Each of the satellite's four probe booms is stored in a tube inside a cage of rods. The tube needs a closure at both ends, and one design should serve for both.

From the boom's axis:
- storage tube: 114.3 mm outside, 2 mm wall, drawn and not machined;
- four cage rods, 15.9 mm thick with M6 studs, on a 146 mm circle at 45°;
- at the inner end, a cup with a 40.08 mm seat is pressed in, and a cord reel behind the mounting bracket is held by two M4 screws on an 84 mm circle at 90°;
- at the outer end, the opening boom passes, up to 34 mm across.

The satellite's insulation blanket is 105 mm from the axis at the closest. On the satellite's base, the boom's electronics box stands beside the outer end, 90 mm from the axis. At launch a rod pulls or pushes with about 0.3 kN. Eight a year.

Both ends need a centred ring with the same rod circle, so one disc does for both, turned over at the outer end so that its spigot faces the tube at each. It is turned from a sawn slice of 6061-T6, and the holes are drilled in a jig.

The 40 mm bore grips the cup's seat with 0.08 mm of interference and lets the 34 mm boom through at the other end. A 109.2 mm spigot, 5 mm high, centres the storage tube. It is 0.55 mm clear all round, because the tube's bore is left as drawn, and adhesive fills the gap.

The disc is 168 mm in diameter, so each 15.9 mm rod stands wholly on metal with 3 mm to spare, and the rim clears the electronics box by 6 mm. Its 8 mm thickness gives the reel's M4 screws two diameters of thread. The spigot is hollowed to a 3 mm wall, which clears those screws.

The model, in CadQuery:

```python
"""Canister end."""

import cadquery as cq

CLEAR = {2.5: 2.9, 3: 3.4, 4: 4.5, 5: 5.5, 6: 6.6, 10: 11}
END_D = 168
END_THICK = 8
END_SPIGOT = 5
CAGE_D = 146
CAN_D = 114.3
CAN_WALL = 2
GUIDE_BORE = 40
REEL_BOLT = 84


def make_canister_end():
    """The spigot leaves room for the raw tube's bore; the adhesive fills it."""
    spigot = CAN_D / 2 - CAN_WALL - 0.55
    plate = (
        cq.Workplane("XY")
        .circle(END_D / 2)
        .circle(GUIDE_BORE / 2)
        .extrude(END_THICK)
        .edges("%CIRCLE")
        .chamfer(0.5)
    )
    ring = (
        cq.Workplane("XY", origin=(0, 0, END_THICK))
        .circle(spigot)
        .circle(spigot - 3)
        .extrude(END_SPIGOT)
        .faces(">Z")
        .edges(cq.selectors.RadiusNthSelector(-1))
        .chamfer(1)
    )
    return (
        plate.union(ring)
        .copyWorkplane(cq.Workplane("XY", origin=(0, 0, END_THICK)))
        .polarArray(CAGE_D / 2, 45, 360, 4)
        .hole(CLEAR[6])
        .copyWorkplane(cq.Workplane("XY", origin=(0, 0, END_THICK)))
        .polarArray(REEL_BOLT / 2, 90, 360, 2)
        .hole(4)
    )


result = make_canister_end()
```
